- Stops a rolling carriage, which bears a patient's chair, by engaging a notched strip on the floor frame.
- Datum: the strip's top edge when raised. The flat underside of the carriage's steel tube is 13 mm above it.
- The strip is 5 mm thick. Its notches are 10 mm apart, 9 mm deep and 5.2 mm wide, and open to 9.2 mm over their top 2 mm.
- A pedal lowers the strip by 10 mm to release the carriage; springs lift it back, at whatever place the carriage then has.
- The strip is welded flat against a wall as high as itself, so there is no room beyond its own thickness on that side. The carriage has 0.1 mm of play toward the wall.
- On the strip's other side, the tube's underside has a spanner window beside the catch, 36 mm long. Its edge is 2 mm from the plane of the strip's face.
- Worst load: 3.5 kN along the rail, in either direction.
- Needed: 150 a year.

The catch reaches 8 mm below the strip's top. That is 1 mm short of the notch floor, and the 10 mm drop still clears it by 2 mm.

Three teeth share the load, each 4.8 mm wide for a 5.2 mm notch. Their roots lie about 5 mm above the middle of the contact. One tooth alone under 3.5 kN would bend to 17.5 N·m / 19.2 mm³ = 910 MPa; three together see about 300. Wear plate of 450 HB, with a yield of about 1,200 MPa, survives even the bad case, where cutting errors leave one tooth in contact.

The tips taper over 2 mm to 0.8 mm points, which find the flared notches when the strip rises off pitch, except where point meets point: over 1.6 mm of each 10 mm pitch. There the strip stays 8 mm down and the chair is not locked until it is pushed by up to 1.6 mm. The instructions must say that the chair is pushed to and fro after the pedal is let go, until the strip is up.

The plate is 5 mm thick, like the strip, but is welded 1 mm further from the wall; 4 of its 5 mm still meet the strip. In line with the strip it would have no gap to the wall: the carriage's play alone would make it rub, and a welding error of some tenths could keep the strip from rising fully. With the 1 mm, 0.9 mm is left for such errors after the play. The model draws the catch in this place, but nothing on a flat plate sets its distance from the wall, so the welding fixture must hold it there.

Above the teeth the outline widens from 25 to 44 mm at the tube, for a longer weld. The window then leaves only 1 mm for a weld on its side, so the weld on the wall's side must carry the load alone. With a 3 mm throat it bends to 3.5 kN x 17 mm / 968 mm³, about 60 MPa, which is little for mild steel. All of it is one laser-cut profile.

The model, in CadQuery:

```python
"""Catch, drawn flat: x runs along the rail and y up from the floor, with the raised strip's top edge at y = 80; z is the thickness, toward the wall, with the strip from z = 0 to 5."""

import cadquery as cq

PLATE = 10
KICK_TOP = 80
STRIP_T = 5
STRIP_TOP = KICK_TOP
NOTCH_PITCH = 10
NOTCH_W = 5.2
NOTCH_DEPTH = 9
TOOTH_LEAD = 2
WALL_GAP = 1  # the catch is welded this much further from the wall than the strip
CARRIAGE_Z = 163
CARRIAGE_TUBE = (60, 60, 5, 6)
SIDES = (-1, 1)


def mirrored(points):
    """Corner points on the +x side, and their mirror images."""
    return points + [(-x, y) for x, y in points[::-1]]


def flared_notch(depth):
    """Cut down from y = 0; its flare points the teeth beside it, so that they find each other."""
    half = NOTCH_W / 2
    return (
        cq.Workplane("XY", origin=(0, 0, -WALL_GAP))
        .polyline(mirrored([(half, -depth), (half, -TOOTH_LEAD), (half + TOOTH_LEAD, 0)]))
        .close()
        .extrude(STRIP_T)
    )


CARRIAGE_TUBE_Z = CARRIAGE_Z - PLATE - CARRIAGE_TUBE[1] / 2

low, top, half = STRIP_TOP - NOTCH_DEPTH + 1, CARRIAGE_TUBE_Z - CARRIAGE_TUBE[1] / 2, (3 * NOTCH_PITCH - NOTCH_W) / 2

catch = (
    cq.Workplane("XY", origin=(0, 0, -WALL_GAP))
    .polyline(mirrored([(half - TOOTH_LEAD, low), (half, low + TOOTH_LEAD), (half, STRIP_TOP + 3), (22, top)]))
    .close()
    .extrude(STRIP_T)
)

notch = flared_notch(NOTCH_DEPTH).rotate((0, 0, 0), (0, 0, 1), 180)
for s in SIDES:
    catch = catch.cut(notch.translate((s * NOTCH_PITCH / 2, low, 0)))

result = catch
```
